Mains plugs get knocked out of equipment in racks. Please design a catch that stops this and that a hand can set and release.

Origin: the pivot axis, midway between two fixed steel lugs.
- Lugs: inner faces at x = ±16, 1 mm thick, with holes of 1.7 on the axis. They can't be opened, so the part must spring in.
- Plug: 24 wide, centred on the axis' height; it ends 24 behind the axis. Behind it comes a round strain relief of 13.
- Case: its rear face lies 3.5 ahead of the axis and its top 22.5 above. When not in use the part should rest against it.
- Keep within 25 to each side and 55 behind.

It must hold the plug against a 30 N tug. 40,000 a year, indoors, handled often.

A single bent wire does pivot, arms and catch in one piece. I choose spring-hard 304 stainless, 1.4 mm, which turns freely in the 1.7 holes and needs no coating.

The legs stand 14.7 from the middle, so they pass the 24 mm plug with 2 to spare on each side. They are 26.5 long, which puts the catch just behind the plug's end. The wire's ends turn outward to x = 19.8. Squeeze the legs together, let go, and they reach 2.8 past the lugs.

Between the legs the wire forms a saddle that is open towards them. Its throat is 12 and its inside 13.4, so it snaps over the 13 mm strain relief and stays there.

With 15 N at each lug and 9.3 mm from the lug's inner face to the throat, the wire sees 140 / 0.27 = about 520 MPa. Hard wire bears over 1,000. The hold of the snap itself needs a test.

All the corners have one radius, 2.1 to the wire's middle, so one tool on the wire former bends them.

The part in FreeCAD (millimetres):

```python
"""Cord retainer. x along the pivot, the legs along z; the saddle snaps over the cord behind the plug."""

import math
import FreeCAD as App
import Part
from FreeCAD import Vector

WIRE = 1.4
WIRE_R = 2.1
WIRE_END = 19.8
LEG_X = 14.7
LEG_L = 26.5
SADDLE_R, NECK_L, NECK_LEAN = 7.4, 4.6, 13
NECK_X = SADDLE_R * math.cos(math.radians(NECK_LEAN)) - NECK_L * math.sin(math.radians(NECK_LEAN))  # where shoulder and neck meet

sin, cos = math.sin(math.radians(NECK_LEAN)), math.cos(math.radians(NECK_LEAN))
wide, deep = SADDLE_R * cos, NECK_L * cos
shoulder_x = LEG_X - WIRE_R  # where the leg's upper bend ends
setback = WIRE_R * math.tan(math.radians((90 + NECK_LEAN) / 2))  # from the neck corner to the ends of its bend


def line(start, end):
    return Part.LineSegment(start, end).toShape()


def bend(start, corner, end):
    """Arc of radius WIRE_R that rounds off the corner between start and end."""
    inward = (start + end) * 0.5 - corner
    inward.normalize()
    middle = corner + inward * (math.hypot(WIRE_R, (start - corner).Length) - WIRE_R)
    return Part.Arc(start, middle, end).toShape()


def sweep_wire(edges, start):
    """Round wire along the edges, which set off from start along x."""
    profile = Part.Wire([Part.makeCircle(WIRE / 2, start, Vector(1, 0, 0))])
    return Part.Wire(edges).makePipeShell([profile], True, False)


# pivot end and leg
pivot_end = Vector(WIRE_END, 0, 0)
pivot_bend = Vector(LEG_X + WIRE_R, 0, 0)
leg_bottom = Vector(LEG_X, 0, WIRE_R)
leg_top = Vector(LEG_X, 0, LEG_L - WIRE_R)
shoulder = Vector(shoulder_x, 0, LEG_L)
leg = sweep_wire(
    [
        line(pivot_end, pivot_bend),
        bend(pivot_bend, Vector(LEG_X, 0, 0), leg_bottom),
        line(leg_bottom, leg_top),
        bend(leg_top, Vector(LEG_X, 0, LEG_L), shoulder),
    ],
    pivot_end,
)

# shoulders, necks and saddle
right_shoulder = Vector(NECK_X + setback, 0, LEG_L)
right_neck = Vector(NECK_X + setback * sin, -setback * cos, LEG_L)
right_saddle = Vector(wide, -deep, LEG_L)
saddle_bottom = Vector(0, -deep - SADDLE_R * (1 + sin), LEG_L)
left_saddle = Vector(-wide, -deep, LEG_L)
left_neck = Vector(-NECK_X - setback * sin, -setback * cos, LEG_L)
left_shoulder = Vector(-NECK_X - setback, 0, LEG_L)
saddle = sweep_wire(
    [
        line(shoulder, right_shoulder),
        bend(right_shoulder, Vector(NECK_X, 0, LEG_L), right_neck),
        line(right_neck, right_saddle),
        Part.Arc(right_saddle, saddle_bottom, left_saddle).toShape(),
        line(left_saddle, left_neck),
        bend(left_neck, Vector(-NECK_X, 0, LEG_L), left_shoulder),
        line(left_shoulder, Vector(-shoulder_x, 0, LEG_L)),
    ],
    shoulder,
)

result = saddle.multiFuse([leg, leg.mirror(Vector(0, 0, 0), Vector(1, 0, 0))])
Part.show(result)
```
